The long brush of a solar cleaning robot can be lowered as it wears. This plate carries the brush's upper bearing and is clamped against a fixed end plate at the chosen height.

Heights above the glass with the brush at the top, x from the midline:

- Bearing 6004 (20 × 42 × 12) at height 65, half its width in this plate. A cap takes the other half, with four screws on a 54 mm circle. Behind the bearing, a 27 mm circlip turns.
- End plate: upright slots for M5 clamps at x = ±46, height 52, and x = 0, height 118.
- Brush hood: two 30 mm ears at x = ±49, top at 173, each with M5 holes 18 mm apart at height 166.
- Obstacles on the end plate: hooks from x = ±75 outward, up to 62; 18 mm washers at x = ±77.6, height 140.7; a 57 mm motor at x = 0, height 180.
- Travel 15 mm down; bearing load under 100 N.
- 200 a year, outdoors.

The obstacles draw most of this outline. The plate is 148 mm wide, which leaves 1 mm to each hook. Slanted shoulders pass the washers with about half a millimetre to spare. Between the ears, the top edge drops to 145, some 6 mm under the motor. All these gaps stay or grow as the plate goes down.

I cut it by laser from 8 mm 6061-T6. The bearing seat and all threads are then milled in one set-up, and the plate is anodised with the seat masked, as the film would tighten the press fit.

The seat is 41.98 mm for a press fit and 6 mm deep, so the bearing's other half can centre the cap. A 36 mm hole behind it clears the circlip. M5 threads take the cap, the three clamps and the ears, and no loose nuts are needed behind the plate. Two 28 × 58 mm windows save about 70 g.

The model, in CadQuery:

```python
"""Upper slider."""

import cadquery as cq

BRUSH_H = 65
GRIP = 0.02
BREAK = 0.5  # lead-in chamfer
PLATE_T = 8
MAIN_BEARING = (20, 42, 12)
SEAT_D, SEAT_DEPTH, SEAT_LAND = MAIN_BEARING[1], MAIN_BEARING[2] / 2, 36
PRESSED_D = SEAT_D - GRIP
CAP_PCD = 54
EAR_X, EAR_W, EAR_PAIR, EAR_H, EAR_TOP = 49, 30, 9, 166, 173  # the ears stand on the hood, where a driver reaches them
SLIDER_HALF, SLIDER_BOTTOM, SLIDER_TOP, SLIDER_CHAMFER, SLIDER_CORNER = 74, 30, 145, 17, 6
SLIDER_NOTCH = 32
SLIDER_WINDOW = (28, 58)
SLIDER_WINDOW_AT = (49, 99)
END_CLAMPS = [(-46, 52), (46, 52), (0, 118)]
SIDES = (-1, 1)


def bolt_circle(pcd, x=0, y=0):
    return [(x + i * pcd / 8**0.5, y + j * pcd / 8**0.5) for i, j in ((1, 1), (-1, 1), (-1, -1), (1, -1))]


def seat(d=SEAT_D, depth=SEAT_DEPTH, land=SEAT_LAND, through=PLATE_T):
    """A bearing's recess from z = 0 upward, with its lead-in and the hole behind it."""
    return (
        cq.Workplane("XZ")
        .polyline([(0, 0), (d / 2 + BREAK, 0), (d / 2, BREAK), (d / 2, depth), (land / 2, depth), (land / 2, through), (0, through)])
        .close()
        .revolve(360, (0, 0, 0), (0, 1, 0))
    )


BRUSH_SCREWS = bolt_circle(CAP_PCD, 0, BRUSH_H)
EAR_SCREWS = [(side * EAR_X + k * EAR_PAIR, EAR_H) for side in SIDES for k in (-1, 1)]


def slider(top, recess=PRESSED_D):
    """z = 0 is the face with the bearing's recess. Its shoulders take the hood's ears; between them it ends at top."""
    shoulder = EAR_X + EAR_W / 2
    half = [(SLIDER_HALF, SLIDER_BOTTOM), (SLIDER_HALF, SLIDER_TOP - SLIDER_CHAMFER), (shoulder, SLIDER_TOP), (shoulder, EAR_TOP), (SLIDER_NOTCH, EAR_TOP), (SLIDER_NOTCH, top)]
    windows = (
        cq.Workplane("XY")
        .pushPoints([(side * SLIDER_WINDOW_AT[0], SLIDER_WINDOW_AT[1]) for side in SIDES])
        .rect(*SLIDER_WINDOW)
        .extrude(PLATE_T)
        .edges("|Z")
        .fillet(SLIDER_CORNER)
    )
    screws = cq.Workplane("XY").pushPoints(BRUSH_SCREWS).circle(2.5).extrude(PLATE_T)  # M5
    return (
        cq.Workplane("XY")
        .polyline(half + [(-x, h) for x, h in half[::-1]])
        .close()
        .extrude(PLATE_T)
        .edges("|Z")
        .fillet(SLIDER_CORNER)
        .cut(windows)
        .cut(seat(recess).translate((0, BRUSH_H, 0)))
        .cut(screws)
    )


screws = cq.Workplane("XY").pushPoints(END_CLAMPS + EAR_SCREWS).circle(2.5).extrude(PLATE_T)  # M5

result = slider(SLIDER_TOP).cut(screws)
```
